Job: anchor the torque arm of a cart's drive reducer to the frame. The arm hangs between two rubber buffers on one M20 bolt, which enters from below and is tightened against a 38 mm spacer tube. Datum: the bolt's axis, and the plane on which the upper buffer bears.
- Buffer: 140 mm in diameter, pressing on that plane from below.
- Force at the bolt: 27 kN, up or down, at each start and stop.
- Frame: a flange whose top lies in the same plane, its edge 145 mm outboard of the axis.
- Two gussets, 20 mm thick, stand across the cart above the plane, centred 50 mm ahead of the axis and 120 behind it. Their lower edges can be cut to suit.
- No nut can be reached from above.
- 120 a year.

With no access from above, the bracket itself must hold the thread. A 25 mm plate gives the M20 bolt 1.25 diameters of engagement. The plate is 239 x 214 mm: it reaches 74 mm from the axis on the two free sides, which covers the buffer with 4 mm to spare, laps 20 mm onto the flange and runs under both gussets. Between the gussets it spans 150 mm with the bolt 40 from one of them, so 27 kN bends it by 27 x 40 x 110 / 150 = 790 N m. Across the hole that is about 35 MPa, light for S355 under a reversing load. It is laser cut as a plain rectangle, and the thread is drilled and tapped in a jig after welding, so that the bolt meets the arm.

The model, in CadQuery:

```python
"""Torque bracket."""

import cadquery as cq

FLANGE_T = 25
RIB_T = 20
SHELF_X = 540
GUSSETS_Y = (-1070, -900, -520)
BRACKET_X = SHELF_X + 20
DRIVE_Y = -710
REDUCER_X = 395
ARM_LEVER = 310
BUFFER = (140, 38, 25)

HANGER = (REDUCER_X, DRIVE_Y - ARM_LEVER)


def make_torque_bracket():
    """Spans two gussets, with the hanger bolt between them.

    x runs outboard and y to the rear, from the middle of the cart: the bolt's axis is at (395, -1020), and the upper buffer bears on z = 0.
    """
    seat = BUFFER[0] / 2 + 4
    x0, y0 = HANGER[0] - seat, HANGER[1] - seat
    return (
        cq.Workplane("XY")
        .moveTo(x0, y0)
        .rect(BRACKET_X - x0, GUSSETS_Y[1] + RIB_T - y0, centered=False)
        .moveTo(*HANGER)
        .circle(20 / 2)
        .extrude(FLANGE_T)
    )


result = make_torque_bracket()
```
